- Arm that joins a drive wheel and the caster behind it, so both follow the floor.
- Datum: wheel axle; x forward, z up.
- Pivot hub: 32 mm seat at (−195, −18). Swing ±2.5°.
- Wheel reducer: 84 mm barrel on the axle, four M6 screws at (±40, ±40).
- Caster plate: 70 long, 8 thick, top face at z = 33, centred at x = −310 and 21 mm to one side of the arm.
- Between pivot and caster the arm must pass over a frame deck with its top at z = 33, from x = −224 to −271. A shelf lies above at z = 98.
- Travel stops: two jaws 23.7 above and below axle height, from x = 110 to 133.
- Worst load: 5.8 kN at the pivot; 3.4 kN of it returns at the caster's contact, x = −332.
- 2,000 a year.

All the interfaces lie in one upright plane, so the arm is a single 12 mm S355 plate, laser-cut. The bores for reducer and hub are milled in one set-up, which keeps axle and pivot parallel.

The tail has to climb over the deck. When level, its underside passes 8 mm above it and its top 8 mm under the shelf, which leaves room for the swing. That gives a throat 49 mm deep.

Bending there is 3,400 N × 102 mm/(12 × 49²/6) = 72 MPa. The caster's sideways offset adds twist and the inner corners concentrate stress, so both corners get a 14 mm radius. I estimate a peak of 244 MPa against 355, to be confirmed by a proof load.

A round nose of 10 mm radius, 120 mm ahead of the axle, meets the jaws at 2.5° either way. A 24 mm tab locates the caster plate for welding.

CAD program (OpenSCAD, mm):

```openscad
// Rocker. Lying flat: x forward from the axle, y up from it. Its tail reaches over the frame deck to the caster plate.

$fn = 192;
eps = 0.01;

CLEAR_M6 = 6.6;  // ISO 273 medium
LEAD_IN = 0.5;
RIB_TOP = 105;
DECK_THICK = 8;
DECK_Z = RIB_TOP + DECK_THICK;
CROSS_Y = 235;
CASTER_Y = 310;
WHEEL_D = 160;
AXLE_Z = WHEEL_D / 2;
ROCKER_THICK = 12;
BARREL_D = 84;
REDUCER_SCREW = 40;
PIVOT_Y = -195;
PIVOT_Z = 62;
HUB_SEAT = 32;
SEAT = [96, 70];
SEAT_TAB = 24;
ROCKER_TOP = 170;
ROCKER_WAIST = 88;
ROCKER_THROAT = 14;  // the radius of both corners under the tail
NOSE_AT = 120;
NOSE_R = 10;

ROCKER_PIVOT = [PIVOT_Y, PIVOT_Z - AXLE_Z];

cheek = REDUCER_SCREW + 11;
neck = NOSE_R - 4;
seat = DECK_Z - AXLE_Z;
keel = ROCKER_PIVOT[1] - HUB_SEAT / 2 - 10;
top = ROCKER_TOP - AXLE_Z;
waist = ROCKER_WAIST - AXLE_Z;
toe = SEAT[1] / 2 - 4 - CASTER_Y;
heel = -(SEAT[1] / 2 - 4) - CASTER_Y;

function xy(corner) = [corner[0], corner[1]];
function unit(v) = v / norm(v);

// The points of an arc of radius r that rounds corner p between its neighbours.
function corner_arc(before, p, after, r) =
    let (
        a = unit(before - p),
        b = unit(after - p),
        half = acos(a * b) / 2,
        centre = p + unit(a + b) * r / sin(half),
        start = p + a * r / tan(half) - centre,
        from = atan2(start[1], start[0]),
        turn = sign(cross(-a, b)) * (180 - 2 * half),
        steps = max(2, ceil($fn * abs(turn) / 360))
    )
    [for (i = [0:steps]) centre + r * [cos(from + turn * i / steps), sin(from + turn * i / steps)]];

// A face through [u, v, corner radius] corners.
module rounded(corners) {
    n = len(corners);
    polygon([
        for (i = [0:n - 1])
            each corners[i][2] > 0
                ? corner_arc(xy(corners[(i + n - 1) % n]), xy(corners[i]), xy(corners[(i + 1) % n]), corners[i][2])
                : [xy(corners[i])]
    ]);
}

// A bore with a lead-in at its lower and upper end.
module chamfered_bore(d, z0, z1) {
    rotate_extrude()
        polygon([
            [0, z0 - eps],
            [d / 2 + LEAD_IN + eps, z0 - eps],
            [d / 2, z0 + LEAD_IN],
            [d / 2, z1 - LEAD_IN],
            [d / 2 + LEAD_IN + eps, z1 + eps],
            [0, z1 + eps]
        ]);
}

module outline() {
    rounded([
        [-cheek - 2, -cheek, 10],
        [cheek + 2, -cheek, 10],
        [cheek + 14, -18, 20],
        [NOSE_AT, -neck, 0],
        [NOSE_AT, neck, 0],
        [cheek + 14, 18, 20],
        [cheek + 2, cheek, 10],
        [-cheek - 2, cheek, 10],
        [PIVOT_Y + 65, waist, 30],
        [55 - CROSS_Y, top, 30],
        [toe - 12, top, 20],
        [heel, seat + 10, 4],
        [heel, seat, 0],
        [toe, seat, 0],
        [toe + 6, seat + 8, ROCKER_THROAT],
        [19 - CROSS_Y, seat + 8, ROCKER_THROAT],
        [PIVOT_Y - 28, keel, 24],
        [-cheek - 30, keel + 5, 20]
    ]);
    translate([-CASTER_Y, seat])
        square([SEAT_TAB, 2 * (DECK_THICK - 1)], center = true);
    translate([NOSE_AT, 0])
        circle(r = NOSE_R);
}

module rocker() {
    difference() {
        linear_extrude(ROCKER_THICK)
            outline();
        chamfered_bore(BARREL_D, 0, ROCKER_THICK);
        translate(ROCKER_PIVOT)
            chamfered_bore(HUB_SEAT, 0, ROCKER_THICK);
        for (sx = [1, -1], sy = [1, -1])
            translate([sx * REDUCER_SCREW, sy * REDUCER_SCREW, -eps])
                cylinder(d = CLEAR_M6, h = ROCKER_THICK + 2 * eps);
    }
}

rocker();
```
